- The fixed-end eye of a hydraulic cylinder; the whole cylinder swings about 37° on it.
- Datum: the eye's axis and the cylinder's mid-plane.
- Pin: 35 mm, held in bosses whose inner faces are 55 mm either side of the mid-plane. Leave 1 mm of play at each side.
- Two flanged bushes: seat 43 mm, 25 mm long including a flange of 56 x 2 mm. They are pressed in, 0.08 mm tight.
- Cylinder bottom: a solid end of 75 mm diameter, shaped to fit the eye. The barrel itself starts 56 mm away.
- Grease nipple M10 x 1, facing up, shielded from knocks.
- Load: 71.7 kN pushing, 39 kN pulling.
- Mud and rain; 1,200 a year.

110 mm between the bosses, less the play and two 2 mm flanges, leaves an eye 104 mm long. I use the full width: the bushes then stand 83 mm apart between centres and keep the cylinder from rocking sideways. Each presses on the pin with 35,900 / (25 x 35) = 41 MPa.

Thick S355 tube needs little turning and welds straight to the cylinder's bottom. At 60 mm outside, 8.5 mm of wall remains round the 43 mm seats. The seats are bored after welding, since the seam would otherwise spoil the press fit.

The nipple's hole is in the middle of the length and opens into the free space between the bushes, so one nipple feeds both. A recess 18 mm across and 3 deep gives it a flat seat and leaves 5.5 mm of wall for its thread.

The part in build123d (millimetres):

```python
"""Base eye."""

from math import hypot
from build123d import *

EYE_BUSH = (43, 56, 2, 25)
NIPPLE_THREAD = (10, 1)
BASE_EYE_D = 60
BASE_EYE_L = 104
EYE_RECESS = (18, 3)


def contour(corners):
    """(diameter, z) points from corners (diameter, z) and chamfered corners (diameter, z, chamfer)."""
    points = []
    for k, (d, z, *size) in enumerate(corners):
        for other in (corners[k - 1], corners[k + 1]) if size else ():
            run = hypot((other[0] - d) / 2, other[1] - z)
            points.append((d + (other[0] - d) * size[0] / run, z + (other[1] - z) * size[0] / run))
        points += [] if size else [(d, z)]
    return points


def half_section(*corners):
    """The sketch that is revolved about z for a round piece."""
    with BuildSketch(Plane.XZ, mode=Mode.PRIVATE) as sketch:
        with BuildLine():
            Polyline([(d / 2, z) for d, z in contour([corners[-1][:2], *corners, corners[0][:2]])[1:-1]], close=True)
        make_face()
    return sketch.sketch


def band(inner, outer, low, high, edge=None):
    """The half section of a plain ring or groove."""
    size = (edge,) if edge else ()
    return half_section((inner, low, *size), (outer, low, *size), (outer, high, *size), (inner, high, *size))


def facing(origin, normal):
    return Location(Plane(origin=origin, z_dir=normal))


def eye(d, length):
    recess, sunk = EYE_RECESS
    with BuildPart(mode=Mode.PRIVATE) as part:
        revolve(band(EYE_BUSH[0], d, -length / 2, length / 2, 1), Axis.Z)
        with Locations(facing((d / 2, 0, 0), (1, 0, 0))):
            CounterBoreHole(NIPPLE_THREAD[0] / 2, recess / 2, sunk, d / 2)
    return part.part


with BuildPart() as part:
    add(eye(BASE_EYE_D, BASE_EYE_L))

result = part.part
```
